The plate is the face that a robot joint turns. It lies between the moving link and the gear's output ring, and it drives a cable tube. Measure from the link's face.

- Link: takes a 56 mm flange and sixteen M3 bolts on a 50 mm circle, at 18° steps with every fifth place empty. The bolts go through the plate into the steel behind and clamp it. Peak torque 66 N m.
- Output ring: face at 3.5 mm, 56 mm outside, with a 45 mm pilot bore 1.2 mm deep.
- At the four empty places the steel behind has M2 threads from 8 to 14 mm. They hold the plate until the link is on; nothing may stand above the link's face.
- Tube: 14.97 mm outside, 13 mm bore, joined for life, front end at 1 mm.
- A cam with a 19 mm bore spins round the axis from 5.5 mm; a shaft begins at 12.5 mm.
- Grease behind, cables in the bore. 1,500 a year.

The bolts clamp this plate between link and output ring, so the 66 N m passes by friction: 2.6 kN on the 25 mm radius. Aluminium 6061-T6, 3.5 mm thick, is enough for that and light. Pilot, rim and tube seat are turned in one chucking, since the tube has to run true to the output.

A 44.98 mm pilot, 1 mm long, centres the plate on the ring. A hub 18 mm across runs back to 10 mm. It gives the tube 9 mm of bonded length, clears the spinning cam by 0.5 mm and ends 2.5 mm before the shaft. A lip at the front stops the tube and continues its 13 mm bore, with a chamfer for the cables. The plate has no seal groove, so it goes on with a film of flange sealant against the ring, which keeps the grease in.

Four pockets, 1.5 mm deep and open to the rim, sink the countersunk M2 heads below the link's face. About 1 mm of metal stays under each countersink, enough for screws that only hold the plate until the link is bolted on.

The part in CadQuery (millimetres):

```python
"""Output plate."""

import math
import cadquery as cq

FLANGE_D = 56
BORE = 13
PLATE_T = 3.5
EDGE = 0.3
BREAK = 0.2
PILOT_FIT = 0.02  # the pilot is this much smaller than the ring's bore
SEAM = 0.1  # corners this close to the rim are the pockets' mouths, which are rounded
M2_CLEAR = 2.2
M2_CSINK = 4.1


def around(count, start=0):
    return [start + k * 360 / count for k in range(count)]


def polar(radius, angle):
    return radius * math.cos(math.radians(angle)), radius * math.sin(math.radians(angle))


OUTPUT_PCD = 50  # the bolt circle that the next link takes
POCKET_ANGLES = around(4)
OUTPUT_ANGLES = [a for a in around(20) if a not in POCKET_ANGLES]
OUTPUT_HOLE = 3.4
POCKET_W, POCKET_DEPTH, POCKET_FLARE = 5.5, 1.5, 2
FACE_CHAMFER, BORE_CHAMFER = 0.35, 0.8
PLATE_PILOT = 45
PLATE_PILOT_L = 1
TUBE_SEAL = (15, 21, 3)
TUBE_D = TUBE_SEAL[0]
TUBE_Z = 1
PLATE_HUB_D, PLATE_L = 18, 10


def plate_face():
    """The output face, with its four pockets."""
    return (
        cq.Workplane("XY")
        .circle(FLANGE_D / 2)
        .extrude(POCKET_DEPTH)
        .polarArray(OUTPUT_PCD / 2 + POCKET_W / 2, 0, 360, len(POCKET_ANGLES))
        .slot2D(2 * POCKET_W, POCKET_W)
        .cutThruAll()
        .edges("|Z")
        .filter(lambda e: math.hypot(e.Center().x, e.Center().y) > FLANGE_D / 2 - SEAM)
        .fillet(POCKET_FLARE)
        .faces("<Z")
        .edges()
        .chamfer(FACE_CHAMFER)
    )


# flange, pilot and hub
plate = (
    plate_face()
    .faces(">Z").workplane()
    .circle(FLANGE_D / 2).extrude(PLATE_T - POCKET_DEPTH)
    .faces(">Z").edges().chamfer(BREAK)
    .faces(">Z").workplane()
    .circle((PLATE_PILOT - PILOT_FIT) / 2).extrude(PLATE_PILOT_L)
    .faces(">Z").edges().chamfer(EDGE)
    .faces(">Z").workplane()
    .circle(PLATE_HUB_D / 2).extrude(PLATE_L - PLATE_T - PLATE_PILOT_L)
)

# bore and the tube's seat
plate = (
    plate
    .faces(">Z").workplane()
    .hole(TUBE_D, PLATE_L - TUBE_Z)
    .faces(">Z").edges().chamfer(EDGE)
    .faces("<Z").workplane()
    .cskHole(BORE, BORE + 2 * BORE_CHAMFER, 90)
)

# screw holes, countersunk from the output face and from the pockets' floors
plate = (
    plate
    .faces("<Z").workplane()
    .pushPoints([polar(OUTPUT_PCD / 2, a) for a in OUTPUT_ANGLES])
    .cskHole(OUTPUT_HOLE, OUTPUT_HOLE + 2 * BREAK, 90)
    .faces("<Z").workplane(offset=-POCKET_DEPTH)
    .pushPoints([polar(OUTPUT_PCD / 2, a) for a in POCKET_ANGLES])
    .cskHole(M2_CLEAR, M2_CSINK, 90)
)

result = plate
```
